The upper plate of a drone's frame also carries its batteries. Datum: body centre; seen from above with the nose towards you, x right, y aft. It goes in through a 292 mm round mouth, and the electrics below must stay reachable with it in place.

- M4 screws: arm fittings at radii 117 and 135 mm every 60 degrees from x; braces at radius 131.3 mm, at 52.9, 112.9, 127.1, 232.9, 292.9 and 307.1 degrees.
- Two packs, together 205 x 181 mm and 5.2 kg, on a cover with M3 screws at (-46, 96) and (46, -96). Straps 20 mm wide pass at x = ±28, y = ±91.
- 2.9 mm tapping screws, driven from below into end stops, at (±106.5, ±61) and (±106.5, ±75).
- Connectors 16 x 34 mm at (121, ±36), fitted on their leads, with M3 screws 23.5 mm either side in y.
- A catch on M3 screws at (±18, 120); its hook dips beyond y = 131.
- A data socket at (-122, 38), with M3 threads of its own 10 mm either side in y.

Arms load it with 640 N each in plane, the packs with 360 N in a hard landing. Build rate: 80 a year.

To keep the electrics reachable, the tray is a ring: a 288 mm disc with a 160 x 164 mm opening under the packs. The cover closes that opening. The ring stays screwed to the frame and goes on bracing the arms while the cover is off.

It is laser cut from 1.5 mm 7075-T6, since the arms load it in its plane and strength per gram decides. The edges are brushed round so that none cuts a strap, and the plate is anodised.

The two connector openings run out to the rim, so that connectors already wired can be slid in sideways. The catch's notch is open to the rim too. Strap slots of 23 x 4 mm leave about 7 mm of metal to the big opening.

The screws for connectors, catch and cover are driven from above, where nobody can hold a loose nut beneath. Eight reamed 4.2 mm holes take self-clinching M3 nuts there. These must be of the hardened stainless grade, as ordinary ones are too soft to bite reliably into 7075-T6. The stops take tapping screws and the data socket has its own threads, so both get plain 3.4 mm holes.

The part in CadQuery (millimetres):

```python
"""Battery tray."""

from math import cos, radians, sin
import cadquery as cq


def sind(a): return sin(radians(a))


def cosd(a): return cos(radians(a))


def polar(r, a): return (r * cosd(a), r * sind(a))


def corners(x, y): return [(x, y), (-x, y), (-x, -y), (x, -y)]


CLEAR = {2.2: 2.5, 2.5: 2.9, 3: 3.4, 4: 4.5}  # clearance holes
ARMS = 6
AZIMUTHS = [360 // ARMS * k for k in range(ARMS)]
PLATE, PLATE_R = 1.5, 144
ROOT_S = 111
ROOT_SCREWS = (6, 24)
STRUT_APOTHEM = 121
STRUT_SCREW = 51
STRUT_BAYS = {30: 1, 90: 1, 150: -1, 210: 1, 270: 1, 330: -1}  # azimuth: 1 if the strut rises anticlockwise; the side arms' roots hang from their neighbours
CLINCH_D = 4.2
PACK = (205, 90, 70)
PACK_Y = 45.5
TRAY_EYE = (160, 164, 30)
LID_SCREWS = [(-46, 96), (46, -96)]
DATA_PORT = (-122, 38)
DATA_MOUTH = (7.5, 13)
DATA_SCREWS = [(0, 10), (0, -10)]
PACK_STOPS = corners(106.5, 68)
STOP_SCREWS = [(0, 7), (0, -7)]
STRAP_X, STRAP_W, STRAP_T = 28, 20, 1.5
INLETS = [(121, 36), (121, -36)]
INLET_BODY = (16, 34)
INLET_SCREW = 23.5
CATCH_WINDOW = (15, 131, 149)
CATCH_SCREWS = [(18, 120), (-18, 120)]

ROOT_HOLES = [polar(ROOT_S + s, a) for a in AZIMUTHS for s in ROOT_SCREWS]
STRUT_HEADS = [
    (
        STRUT_APOTHEM * cosd(a) - hand * STRUT_SCREW * sind(a),
        STRUT_APOTHEM * sind(a) + hand * STRUT_SCREW * cosd(a),
    )
    for a, hand in STRUT_BAYS.items()
]


def windows(points, width, height, r):
    return cq.Workplane("XY").pushPoints(points).rect(width, height).extrude(PLATE).edges("|Z").fillet(r)


INLET_SCREWS = [(x, y + side * INLET_SCREW) for x, y in INLETS for side in (1, -1)]
TRAY_NUTS, STRAP_Y = INLET_SCREWS + CATCH_SCREWS + LID_SCREWS, PACK_Y + PACK[1] / 2
STOP_HOLES = [(x + u, y + v) for x, y in PACK_STOPS for u, v in STOP_SCREWS]
DATA_HOLES = [(DATA_PORT[0] + u, DATA_PORT[1] + v) for u, v in DATA_SCREWS]

tray = (
    cq.Workplane("XY")
    .circle(PLATE_R)
    .extrude(PLATE)
    .faces(">Z")
    .workplane(origin=(0, 0, 0))
    .pushPoints(ROOT_HOLES + STRUT_HEADS)
    .hole(CLEAR[4])
    .pushPoints(STOP_HOLES + DATA_HOLES)
    .hole(CLEAR[3])
    .pushPoints(TRAY_NUTS)
    .hole(CLINCH_D)
)

tray = (
    tray.cut(windows([(0, 0)], *TRAY_EYE))
    .cut(windows(corners(STRAP_X, STRAP_Y + STRAP_T / 2), STRAP_W + 3, 4, 1.5))
    .cut(windows([(x + INLET_BODY[0], y) for x, y in INLETS], 3 * INLET_BODY[0] + 0.4, INLET_BODY[1] + 0.4, 1))  # open to the rim: the inlets are slid in on their leads
    .cut(windows([(0, PLATE_R)], CATCH_WINDOW[0], 2 * (PLATE_R - CATCH_WINDOW[1]), 2))
    .cut(windows([DATA_PORT], *DATA_MOUTH, 3))
    .cut(windows([(0, -118)], 56, 26, 8))
    .cut(windows([(-120, -36)], 20, 34, 8))
)

result = tray
```
